- Flat seat between an aircraft's cross tube and the folding-leg housing that hangs below it, one on each side.
- Datum: x outboard from the aircraft's centre, y rearward from the cross tube's axis.
- Above: two tube clamps, 8 x 42 mm, at x = 207 and 274. Their M3 screws pass at y = ±16.5 and end in the housing.
- Below: the housing's flat metal top, x = 203 to 294 and y = ±29. It has further M3 threads at (227, ±25), (290, 0) and (290, 25).
- A battery tray lies in the same plane, inboard of x = 184.
- A hard landing pulls up to 640 N in one clamp screw.
- The left and right sides should share one piece.
- Dry outdoor use; 40 a year.

This is a spacer and seat loaded mainly through its thickness, so a 3 mm phenolic laminate sheet does the job. It is routed in one set-up, as everything is a through cut.

The outline runs from x = 202 to 296 and 35 mm to each side. It covers the housing top, but for a sliver at the outer front corner, and stays 18 mm clear of the battery tray. Eight plain 3.4 mm holes match the clamp screws and the housing's threads. The screws pull on the metal below, so the laminate needs no threads. With nothing countersunk or stepped, the piece can be turned over to serve the other side.

A 44 x 32 mm window between the clamps takes out about 6 g. It leaves 3.7 mm of sheet to the outer clamp holes; the inner ones have 3.3 mm to the edge. The two front corners are cut back.

The model, in build123d:

```python
"""Retract deck."""

import math
from build123d import *

CLAMP_SCREW = 16.5  # from the tube's axis
PLATE_T = 3
M3_CLEAR = 3.4
CARRIER_CLAMPS = (207, 274)
RETRACT_DECK = [(202, -25), (211, -35), (285, -35), (296, -24), (296, 35), (202, 35)]
RETRACT_WINDOW, RETRACT_WINDOW_X = (44, 32), 247
DECK_SCREWS = [(227, -25), (227, 25), (290, 0), (290, 25)]


def turn(point, angle):
    c, s = math.cos(math.radians(angle)), math.sin(math.radians(angle))
    return (point[0] * c - point[1] * s, point[0] * s + point[1] * c)


def rounded(points, radius):
    with BuildSketch() as shape:
        Polygon(*points, align=None)
        fillet(shape.vertices(), radius)
    return shape.sketch if shape.sketch.face().normal_at().Z > 0 else rounded(points[::-1], radius)


def clamp_screws(radius, angle=0):
    """The two screws of a clamp at this distance along a tube."""
    return [turn((radius, side * CLAMP_SCREW), angle) for side in (-1, 1)]


CARRIER_SCREWS = [p for x in CARRIER_CLAMPS for p in clamp_screws(x)]

with BuildPart() as deck:
    with BuildSketch():
        add(rounded(RETRACT_DECK, 3))
        with Locations((RETRACT_WINDOW_X, 0)):
            RectangleRounded(*RETRACT_WINDOW, 2, mode=Mode.SUBTRACT)
    extrude(amount=PLATE_T / 2, both=True)
    with Locations(*CARRIER_SCREWS, *DECK_SCREWS):
        Hole(M3_CLEAR / 2)

result = deck.part
```
